- A centrifuge sleeve made for 100 mm tubes must also take 75 mm ones. This loose part makes up the difference.
- Datum: bottom of the sleeve's round-ended bore; mm.
- Bore: 13.3 across near the bottom, widening to 13.9 at height 83.6. There a shelf begins, inside a cuff that ends at 90.6.
- Tube: 12.5 across, 75 long, round bottom. Its cap is 16 across and reaches 8 down from the tube's top.
- The cap must stay clear of the shelf, and the fingers must reach it above the cuff.
- In a run the tube presses about 80 N along the bore.
- Dropped in and shaken out by hand; washed with detergent or ethanol.
- 8,000 a year.

Without support, the short tube hangs by its cap on the shelf, and the spin pulls at the cap. The cap's lower edge is 67 above the tube's tip, so the tube must rise more than 16.6.

I make a round-ended cup with its rim at height 26 and a 10 mm mouth. The tube's bottom sinks into that mouth by 6.25 - √(6.25² - 5²) = 2.5, so the lift is 23.5. The cap then clears the shelf by 6.9, and the tube's top stands 8 above the cuff. The rim also centres the glass or plastic tip.

Outside it tapers from 13.1 to 12.8, loose in the bore so that it shakes out. The wall is about 1.5. Straight down, 80 N on the rim's 56 mm² is only 1.4 MPa. But the tube's round bottom also wedges the rim apart: without friction by 80 × 5 / 3.75 = 107 N summed all round, a hoop pull of 107 / 2π = 17 N. About the top 0.4 × √(5.8 × 1.55) = 1.2 of the wall takes it, at 9 MPa. Polypropylene yields near 30 MPa, so it holds, and it also bears the washing. The rim widens by about 0.1, within its play of 0.35 in the bore. It is injection moulded on one core pin. The tip is cut flat by 0.5, and the gate sits there, clear of the sleeve's round floor.

The model, in OpenSCAD:

```openscad
// Sleeve plug.

$fn = 96;

PLUG_L = 26;
GATE_FLAT = 0.5;
eps = 0.01;

// A round-bottomed solid that stands on its tip.
// over lengthens it past the mouth, for use as a cutter.
module thimble(end_d, mouth_d, length, over = 0) {
    r = end_d / 2;
    steps = $fn / 4;
    rotate_extrude()
        polygon(concat(
            [for (i = [0 : steps]) let (a = -90 + 90 * i / steps)
                [r * cos(a), r + r * sin(a)]],
            [[mouth_d / 2, length]],
            over > 0 ? [[mouth_d / 2, length + over]] : [],
            [[0, length + over]]
        ));
}

difference() {
    thimble(12.8, 13.1, PLUG_L);
    translate([0, 0, 1.5])
        thimble(9.7, 10, PLUG_L - 1.5, over = eps);
    // gate flat across the tip
    translate([0, 0, -1])
        cylinder(d = 13.1, h = GATE_FLAT + 1);
}
```
